We need corner posts for a welded machine cabinet, four per cabinet and 800 a year. Each stands between a foot plate 125 mm above the floor and a table underside at 920. It takes 5 kN downward.

Measure from the post's outer side face and outer end face, with heights from mid-post (522.5 above the floor).
- Side rails butt against it 100 mm behind the end face. Cross rails butt against it 60 mm in from the side face.
- A corner cover takes M5 screws at heights −300, 0 and +300: on the end face 44 mm in from the side, and on the side face 84 mm from the end.
- Lock keepers take two M5 each, 30 mm apart vertically. One sits on the face toward the side rails, 21 mm from the side face, centred 248.5 up. The front left post has another on the face toward the cross rails, 21 mm from the end face, centred 62.5 down.

The shop wants one part number for all four corners.

The rails fix a section of 60 x 100, so I take stock S235 tube with a 3 mm wall, sawn to 795 mm. Its 900 mm² or so carries 5 kN at under 6 MPa. Strength isn't the issue; welding and fastening are.

A 3 mm wall holds fewer than four turns of an M5 thread. Every screw place is therefore a 7 mm hole, countersunk to 9 mm, for a flush rivet nut.

To get one part for four corners, I repeat both keeper patterns above and below mid-height. The cover holes are symmetrical already. Two posts then stand upside down and still meet their covers and keepers. The cost is a few unused holes inside the cabinet, against a second drilling jig and the risk of mixing left and right. All 14 holes are drilled in one jig before welding.

The model, in CadQuery:

```python
"""Upright. The origin is on the tube's axis at mid-height; the outer side face is at X = 30, the outer end face at Y = -50."""

import cadquery as cq

WIDTH, LENGTH, SKIRT, TABLE_TOP, TABLE = 850, 1700, 125, 940, 20
CORNER_LEGS = (48, 88)
SKIN_DEPTH = 22
TUBE_SIZE, TUBE_DEEP, TUBE_WALL = 60, 100, 3
RIVET_NUTS = {5: (7, 9, 13.5, 6), 6: (9, 11, 15.5, 7), 10: (13, 15, 21, 11)}  # hole, countersunk head, length, thread
LIP_SCREW = 18
LATCH_AT = (-306, 460)
LOCK_AT = (700, 771)


def grid(us, vs):
    return [(u, v) for u in us for v in vs]


SIDE_X, END_Y, UNDER = WIDTH / 2, LENGTH / 2, TABLE_TOP - TABLE
FRAME_X, FRAME_Y, MIDDLE = SIDE_X - SKIN_DEPTH, END_Y - SKIN_DEPTH, (SKIRT + UNDER) / 2
COVER_X, COVER_Y = SIDE_X - CORNER_LEGS[0], END_Y - CORNER_LEGS[1]
POST_X, POST_Y = FRAME_X - TUBE_SIZE / 2, FRAME_Y - TUBE_DEEP / 2
COVER_SCREWS = [MIDDLE + z for z in (-300, 0, 300)]
KEEPER_SCREW, KEEPER_PITCH = 20, 30


def frame_tube(width, height, length):
    outer = cq.Workplane("XY").box(width, height, length).edges("|Z").fillet(2 * TUBE_WALL)
    inner = (
        cq.Workplane("XY")
        .box(width - 2 * TUBE_WALL, height - 2 * TUBE_WALL, length)
        .edges("|Z")
        .fillet(TUBE_WALL)
    )
    return outer.cut(inner)


def wall_holes(body, face, points, size):
    """Countersunk for a rivet nut, since the wall is too thin for a thread."""
    hole, head, *_ = RIVET_NUTS[size]
    return body.copyWorkplane(face).pushPoints(points).cskHole(hole, head, 90, depth=TUBE_WALL + 2)


heights = [z - MIDDLE for z in COVER_SCREWS]
pairs = lambda z: [s * (z - MIDDLE) + t * KEEPER_PITCH / 2 for s in (-1, 1) for t in (-1, 1)]

# workplanes on the tube's faces, each with its normal outwards
end_face = cq.Workplane("XZ", origin=(0, -TUBE_DEEP / 2, 0))  # (X, Z)
side_face = cq.Workplane("YZ", origin=(TUBE_SIZE / 2, 0, 0))  # (Y, Z)
inner_end_face = cq.Workplane("ZX", origin=(0, TUBE_DEEP / 2, 0))  # (Z, X)
inner_side_face = cq.Workplane("ZY", origin=(-TUBE_SIZE / 2, 0, 0))  # (Z, Y)

tube = frame_tube(TUBE_SIZE, TUBE_DEEP, UNDER - SKIRT)
tube = wall_holes(tube, end_face, grid([COVER_X - LIP_SCREW - POST_X], heights), 5)
tube = wall_holes(tube, side_face, grid([POST_Y - COVER_Y + LIP_SCREW], heights), 5)
tube = wall_holes(tube, inner_end_face, grid(pairs(LOCK_AT[1]), [TUBE_SIZE / 2 - 1 - KEEPER_SCREW]), 5)
tube = wall_holes(tube, inner_side_face, grid(pairs(LATCH_AT[1]), [1 + KEEPER_SCREW - TUBE_DEEP / 2]), 5)

result = tube
```
